On the left of a drone frame, a front and a rear arm each stand on a leg. This part ties their knees together so that they neither spread nor close.

- Datum: frame centre on the floor, x right, y to the tail, z up. Left and right are as seen from the nose.
- The arms are 14 mm thick and run outward at 29° to the x axis.
- Each has an opening through its thickness at (−86.3, ±68.8), 8.8 mm along the arm and 4.3 mm high, with its floor at z 86.
- A 2.5 mm spring pin will be driven through each opening afterwards, along a round groove in the roof. The pin's underside is at z 89, and it presses down.
- The arms slide on from the two ends and can then rise.
- Take 45 N of pull or push between the knees.
- Outdoor use, low mass, 200 a year.

Pull is the harder half of this job, because a plain tenon would slide out. Each tenon has a recess underneath, 1 mm deep and 14.3 mm long. Once the arm is on and rises, the recess drops over the opening's floor and traps the arm both ways. That leaves 3 mm of tenon under the pin, which keeps it seated.

The tenons cross their arms squarely, so the strip between them must turn through 58°. It does this as a bow reaching out to x −110.5. At 5.5 mm wide and 4 mm thick, 45 N acting 24 mm off the line between the knees gives 1,090 / 20 = 54 MPa, low for carbon laminate.

It is routed from 4 mm carbon sheet with the face fibres lengthwise. The tenons are 8.5 mm wide and run 8.5 mm past the arms. There are 2 mm tie holes along the brace.

The model, in FreeCAD:

```python
"""Left inner brace. X and Y are the frame's; Z 0 is the brace's underside, 85 above the floor."""

import math
import FreeCAD as App
import Part
from FreeCAD import Vector

SHEET = 4  # thickness of the carbon sheet
PLAY = 0.3  # of a routed key or tenon in its mortise
RELIEF_R = 1.2  # inside corners, for a 2 mm cutter
RELIEF_BITE = 0.1  # a relief goes this far past its corner
TIE_HOLE = 2
DIAGONAL = 490
DIAGONAL_ANGLE = 33.3  # from the cross axis
MOTOR_X = DIAGONAL / 2 * math.cos(math.radians(DIAGONAL_ANGLE))
MOTOR_Y = DIAGONAL / 2 * math.sin(math.radians(DIAGONAL_ANGLE))
ARM_ANGLE = 29
SIDES = (1, -1)
ARM_T = 14
INNER_BRACE_X = 110.5
INNER_BRACE_W = 5.5
INNER_BRACE_R, INNER_BRACE_BOSS_R, INNER_BRACE_SWEEP = 84, 4.7, 26
BLEND_R = 3
TENON_R = 2
TENON_AT, TENON_W, TENON_END, TENON_SHOULDER_W = -135.5, 8.5, 15.5, 12
TENON_HOLE, NECK_HOLE = 11.5, -14  # tie holes, across the arm from its middle
HALVING = 1  # a recess under each tenon drops over the floor of its mortise


def polar(centre, radius, angle):
    return centre + Vector(math.cos(math.radians(angle)), math.sin(math.radians(angle)), 0) * radius


def on_arm(along, across, corner=(1, 1)):
    """Plan position of a point beside an arm; across counts away from the braces."""
    p = polar(polar(Vector(MOTOR_X, MOTOR_Y, 0), along, ARM_ANGLE), across, ARM_ANGLE + 90)
    return Vector(p.x * corner[0], p.y * corner[1], 0)


def tangent_arc(start, tangent, end):
    """Arc that leaves start along the unit vector tangent."""
    chord = end - start
    way = tangent + chord * (1 / chord.Length)
    return Part.Arc(start, start + way * (chord.Length / way.Length ** 2), end).toShape()


def reliefs(corners, radius):
    """The round reliefs that clear inside corners (point, direction of the open side), on both sides."""
    cutters = []
    for corner, way in corners:
        p = polar(corner, radius - RELIEF_BITE, way)
        for side in SIDES:
            centre = Vector(p.x, side * p.y, 0)
            # the cylinder's seam faces the open side
            cutters.append(Part.makeCylinder(radius, SHEET, centre).rotated(centre, Vector(0, 0, 1), side * way))
    return cutters


def halvings():
    """The recesses under the inner brace's tenons, from its shoulders to just past the arms."""
    width, length = TENON_SHOULDER_W - 2 * RELIEF_R, ARM_T + PLAY  # the ends of the shoulders stay clear
    recesses = []
    for side in SIDES:
        recess = Part.makeBox(width, length, HALVING, Vector(-width / 2, -length / 2, 0))
        recess.Placement = App.Placement(on_arm(TENON_AT, PLAY / 2, (1, side)),
                                         App.Rotation(Vector(0, 0, 1), side * ARM_ANGLE))
        recesses.append(recess)
    return recesses


def make_inner_brace():
    """Bows from knee to knee on the right. Each tenon passes through its arm and hooks on it, for pull as well as push."""
    def beside(half, across):
        return on_arm(TENON_AT + half, across)

    face, neck, shoulder = -ARM_T / 2, TENON_W / 2, TENON_SHOULDER_W / 2
    centre = Vector(INNER_BRACE_X - INNER_BRACE_R, 0, 0)
    boss = Vector(INNER_BRACE_X, 0, 0)
    outer, inner = INNER_BRACE_R + INNER_BRACE_W / 2, INNER_BRACE_R - INNER_BRACE_W / 2

    half_plan, boss_arcs = [], []
    for radius, out, end in ((outer, 1, beside(shoulder, face)), (inner, -1, beside(-shoulder, face))):
        # the blend touches the boss and the bow
        reach, boss_reach = radius + out * BLEND_R, INNER_BRACE_BOSS_R + BLEND_R
        turn = math.degrees(math.acos((reach ** 2 + INNER_BRACE_R ** 2 - boss_reach ** 2) / (2 * reach * INNER_BRACE_R)))
        on_boss = boss + (polar(centre, reach, turn) - boss) * (INNER_BRACE_BOSS_R / boss_reach)
        start = polar(centre, radius, turn)
        knee = polar(centre, radius, INNER_BRACE_SWEEP)
        half_plan += [
            tangent_arc(start, polar(Vector(), 1, turn - 90), on_boss),
            Part.Arc(start, polar(centre, radius, (turn + INNER_BRACE_SWEEP) / 2), knee).toShape(),
            tangent_arc(knee, polar(Vector(), 1, INNER_BRACE_SWEEP + 90), end),
        ]
        boss_arcs.append(Part.Arc(on_boss, boss + Vector(out * INNER_BRACE_BOSS_R, 0, 0),
                                  Vector(on_boss.x, -on_boss.y, 0)).toShape())

    flat, straight = neck - TENON_R, TENON_END - TENON_R
    bulge = TENON_R * math.sqrt(0.5)
    for side in SIDES:
        half_plan += [
            Part.makeLine(beside(side * shoulder, face), beside(side * neck, face)),
            Part.makeLine(beside(side * neck, face), beside(side * neck, straight)),
            Part.Arc(beside(side * neck, straight), beside(side * (flat + bulge), straight + bulge),
                     beside(side * flat, TENON_END)).toShape(),
        ]
    half_plan.append(Part.makeLine(beside(flat, TENON_END), beside(-flat, TENON_END)))

    other_half = [edge.mirror(Vector(0, 0, 0), Vector(0, 1, 0)) for edge in half_plan]
    plan = Part.Wire(Part.sortEdges(half_plan + boss_arcs + other_half)[0])
    brace = Part.Face(plan).extrude(Vector(0, 0, SHEET))

    roots = [(beside(neck, face), ARM_ANGLE + 70), (beside(-neck, face), ARM_ANGLE + 110)]
    holes = [boss, on_arm(TENON_AT, NECK_HOLE, (1, -1))] + [on_arm(TENON_AT, TENON_HOLE, (1, side)) for side in SIDES]
    brace = brace.cut(reliefs(roots, RELIEF_R) + [Part.makeCylinder(TIE_HOLE / 2, SHEET, p) for p in holes])
    return brace.cut(halvings())


result = make_inner_brace().mirror(Vector(0, 0, 0), Vector(1, 0, 0))
Part.show(result)
```
